An MHV bulkhead jack has to sit at the back of a high-voltage supply without its metal shell touching the case. This part carries it on the circuit board. Each supply has two, 55 mm apart, which makes 400 a year.

Datum: the jack's axis, at the inner face of the rear panel.

- Panel: 2 mm thick, with a 20.4 mm round hole on the axis.
- Board: its face lies 8 mm to one side of the axis. Two M3 screws come through it, 14.5 mm either side of the axis and 6 mm inside the panel, reaching 6 mm in.
- Jack: 9.5 mm thread with a flat, 10 mm long; 12.7 mm flange at the datum; lug, washer and 12.7 mm nut behind, 3.5 mm together.
- The plug's 14.5 mm sleeve must reach the flange.
- Plugging in pushes with 30 N.
- Room air.

Phenolic laminate insulates, holds an M3 thread and mills cleanly. At 400 a year that avoids a mould.

The body is a bridge, 37 mm wide and 20 mm high: a 5 mm wall for the jack between two 8 mm legs. The wall and the 3.5 mm of lug, washer and nut use 8.5 mm of the 10 mm thread. The 21 mm gap between the legs clears the nut. Across it, 30 N bends the wall at its hole to about 3.4 MPa. The hole has a flat that stops the jack turning when its nut is tightened.

A boss of 19.8 mm fills the panel's hole with 0.3 mm all round, and a 0.6 mm chamfer leads it in. Its 16 mm seat lets the plug's sleeve down to the flange. The legs run 12 mm deep, so each M3 thread sits in the middle of its leg, 8 mm long with a 10 mm core hole.

The part in CadQuery (millimetres):

```python
"""Jack mount. Stands on the HV board, and its boss fills the panel's hole round the jack. z points outward from the panel's inner face, y toward the board."""

import math
import cadquery as cq

SHEET = 2
PLAY = 0.3
M3_CORE = 2.5
M3_THREAD = 8
SPACER = 50
CONTROL_Z = 18
HV_Z = CONTROL_Z + SPACER
JACK_Z = 60
RING = 20.4
JACK_HOLE = 9.7
JACK_FLAT = 4.1
MOUNT_WIDE, MOUNT_LOW, MOUNT_WALL, MOUNT_DEEP, MOUNT_GAP, MOUNT_PITCH, MOUNT_SCREW = 37, 12, 5, 12, 21, 29, 6
MOUNT_BOSS, MOUNT_SEAT, MOUNT_LEAD = RING - 2 * PLAY, 16, 0.6  # the seat takes a plug's sleeve of 14.5 down to the flange

mount = (
    cq.Workplane("XY")
    .moveTo(-MOUNT_WIDE / 2, -MOUNT_LOW)
    .lineTo(MOUNT_WIDE / 2, -MOUNT_LOW)
    .lineTo(MOUNT_WIDE / 2, HV_Z - JACK_Z)
    .lineTo(-MOUNT_WIDE / 2, HV_Z - JACK_Z)
    .close()
    .extrude(-MOUNT_DEEP)
)
gap = cq.Workplane("XY", origin=(0, 0, -MOUNT_WALL)).rect(MOUNT_GAP, MOUNT_WIDE).extrude(-MOUNT_DEEP)
mount = mount.cut(gap)

boss = cq.Workplane("XY").circle(MOUNT_BOSS / 2).extrude(SHEET).faces(">Z").edges().chamfer(MOUNT_LEAD)
seat = cq.Workplane("XY").circle(MOUNT_SEAT / 2).extrude(SHEET)
mount = mount.union(boss).cut(seat)

flat_x = math.sqrt((JACK_HOLE / 2) ** 2 - JACK_FLAT**2)
jack = (
    cq.Workplane("XY")
    .moveTo(-flat_x, JACK_FLAT)
    .threePointArc((0, -JACK_HOLE / 2), (flat_x, JACK_FLAT))
    .close()
    .extrude(-MOUNT_WALL)
)
mount = mount.cut(jack)

screws = cq.Workplane("XZ", origin=(0, HV_Z - JACK_Z, -MOUNT_SCREW)).pushPoints(
    [(-MOUNT_PITCH / 2, 0), (MOUNT_PITCH / 2, 0)]
)
mount = mount.cut(screws.circle(3 / 2).extrude(M3_THREAD))
mount = mount.cut(
    cq.Workplane("XZ", origin=(0, HV_Z - JACK_Z, -MOUNT_SCREW))
    .pushPoints([(-MOUNT_PITCH / 2, 0), (MOUNT_PITCH / 2, 0)])
    .circle(M3_CORE / 2)
    .extrude(M3_THREAD + 2)
)

result = mount
```
